The last gear of a small gearmotor and the wheel's half of its output shaft; 8,000 a year. Measured outward from the case's seam, a hardened 2 mm pin, which joins it to the shaft's other half, runs to 11 mm, with its last 4.5 mm knurled to 2.06 mm over the crests, and a gear on that pin ends at 4.7 mm. An 8-tooth pinion, module 0.75, 25°, shifted out by 0.25 module, turns 12 mm away, with teeth from 4.5 to 8.2 mm, and must be geared down 3 to 1. The case has a thrust face at 8.3 mm and a 5.5 mm bearing from there to 9.5 mm. The wheel's socket, 5.4 mm with flats 3.7 mm apart, covers 11 to 18.5 mm. The wheel pushes with 5 N at 30 mm, and a jam gives 0.25 N m.

Gear and shaft end are one acetal moulding, so no joint between them has to pass the 0.25 N m. The gear has 24 teeth and a face of 3.2 mm, from 4.9 to 8.1 mm, which leaves 0.2 mm of play at either side.

The wheel bends the shaft with 5 x 21 = 105 N mm at the bearing. The steel pin takes that, at about 134 MPa even if it works alone. It ends just where the wheel's socket begins, so there the acetal alone passes 5 x 19 = 95 N mm, at about 10 MPa across the flats, against a yield of about 65 MPa. The pin's seat is 0.02 mm tight on the plain pin, 0.08 mm on the knurl, and 6.1 mm deep, and stops on a solid floor 1.5 mm thick. Beyond the floor the tip is cored from outside, to thin the plastic.

The gear's back is cored 1.4 mm deep round the shaft, which leaves a web of 1.8 mm. The gear's flat outer face runs against the thrust face. The flats start outside the case, so the journal stays round.

The part in CadQuery (millimetres):

```python
"""Output gear. z = 0 is the gear's back, 4.9 mm outward from the case's seam, and z points toward the wheel."""

from math import acos, cos, pi, radians, sin, tan
import cadquery as cq

BOTH = (-1, 1)
PIN_DRAFT = 0.6
BOX_T = 19
SHAFT_D, SHAFT_FLATS, SHAFT_L, SHAFT_CORE = 5.4, 3.7, 37, 1.6  # TT gearmotor shaft
COLLAR_D, COLLAR_T = 7, 1.2  # the thrust collar, which on this half of the shaft lies inside the gear's web
PIN_D = 2
PIN_L = 18
SEAT_FLOOR = 1.5  # solid under each end of the shaft's pin: the press stops on it, and it bears about 300 N
PRESS = 0.02
SHAFT_PLAY = 0.2
SLOW_TEETH = (0.75, 25, 0.25, 0.92)
BACKLASH = 0.1
OUTPUT_Z = 24
OUTPUT_AT = 4.9
THRUST_AT = 8.3  # the faces in the shells that the gears end against
OUTPUT_FACE = THRUST_AT - SHAFT_PLAY - OUTPUT_AT
OUTPUT_WEB, OUTPUT_RIM = 1.8, 6  # the output gear is cored from behind, out to this radius
SHAFT_PIN_AT = -7


def polar(radius, angle):
    return radius * cos(angle), radius * sin(angle)


def flatted(diameter, flats):
    """A circle with two flats, which face y."""
    return cq.Sketch().circle(diameter / 2).rect(diameter + 1, flats, mode="i")


def cored_hole(diameter, depth):
    """The room of a core pin that rises from z = 0, and tapers to this diameter at its end."""
    wide = diameter / 2 + depth * tan(radians(PIN_DRAFT))
    return cq.Workplane(obj=cq.Solid.makeCone(wide, diameter / 2, depth))


def involute(angle):
    return tan(angle) - angle


def half_tooth(teeth, module, angle, shift, thinning, radius):
    """Half the angle that an involute tooth takes up at this radius."""
    pressure, pitch = radians(angle), module * teeth / 2
    thickness = module * (pi / 2 + 2 * shift * tan(pressure)) - thinning
    return thickness / (2 * pitch) + involute(pressure) - involute(acos(min(1, pitch * cos(pressure) / radius)))


def spur(teeth, form, pinion=False, gap_first=False):
    """A spur gear's outline with fully rounded roots, and a tooth or a gap on +x. Pinions are shifted out; wheels are shifted in and give the backlash."""
    module, angle, shift, addendum = form
    shift, thinning, addendum = (shift, 0, addendum) if pinion else (-shift, BACKLASH, 1)
    root, start, tip = (module * (teeth / 2 + shift + rise) for rise in (-1.25, -0.75, addendum))
    radii = [start + (tip - start) * share for share in (0, 0.2, 0.4, 0.7, 1)]
    flank, step = [(r, half_tooth(teeth, module, angle, shift, thinning, r)) for r in radii], 2 * pi / teeth
    gear = cq.Workplane("XY").moveTo(*polar(start, step * gap_first / 2 - flank[0][1]))
    for k in range(teeth):
        middle = step * (k + gap_first / 2)
        rising, falling = ([polar(r, middle + way * a) for r, a in flank] for way in BOTH)
        gear = (
            gear.threePointArc(rising[1], rising[2])
            .threePointArc(rising[3], rising[4])
            .lineTo(*falling[4])
            .threePointArc(falling[3], falling[2])
            .threePointArc(falling[1], falling[0])
            .threePointArc(polar(root, middle + step / 2), polar(start, middle + step - flank[0][1]))
        )
    return gear.close()


def shaft_stub(back, pin_depth):
    """One end of the output shaft, from its inner face at z = 0: thrust collar, journal, two flats, and the blind seat of the pin."""
    collar, length = THRUST_AT - SHAFT_PLAY - back, SHAFT_L / 2 - back
    journal, core = BOX_T / 2 + 0.8 - back, cored_hole(SHAFT_CORE, length - pin_depth - SEAT_FLOOR)
    return (
        cq.Workplane("XY")
        .placeSketch(flatted(SHAFT_D, SHAFT_FLATS))
        .extrude(length)
        .faces(">Z")
        .edges()
        .chamfer(0.3)
        .union(cq.Workplane("XY").circle(SHAFT_D / 2).extrude(journal))
        .union(cq.Workplane("XY").workplane(offset=collar - COLLAR_T).circle(COLLAR_D / 2).extrude(COLLAR_T))
        .cut(core.rotate((0, 0, 0), (1, 0, 0), 180).translate((0, 0, length)))
        .cut(cq.Workplane("XY").circle((PIN_D - PRESS) / 2).extrude(pin_depth))
        .faces("<Z")
        .edges(cq.selectors.RadiusNthSelector(0))
        .chamfer(0.3)
    )


cored = OUTPUT_FACE - OUTPUT_WEB
core_ring = (
    cq.Workplane("XZ")
    .polyline([(SHAFT_D / 2 + 0.2, 0), (COLLAR_D / 2, cored), (OUTPUT_RIM - 0.5, cored), (OUTPUT_RIM, 0)])
    .close()
    .revolve(360, (0, 0, 0), (0, 1, 0))
)
gear = (
    spur(OUTPUT_Z, SLOW_TEETH)
    .moveTo(0, 0)
    .circle(SHAFT_D / 2 - 0.5)
    .extrude(OUTPUT_FACE)
    .cut(core_ring)
    .union(shaft_stub(OUTPUT_AT, SHAFT_PIN_AT + PIN_L - OUTPUT_AT))
)

result = gear
```
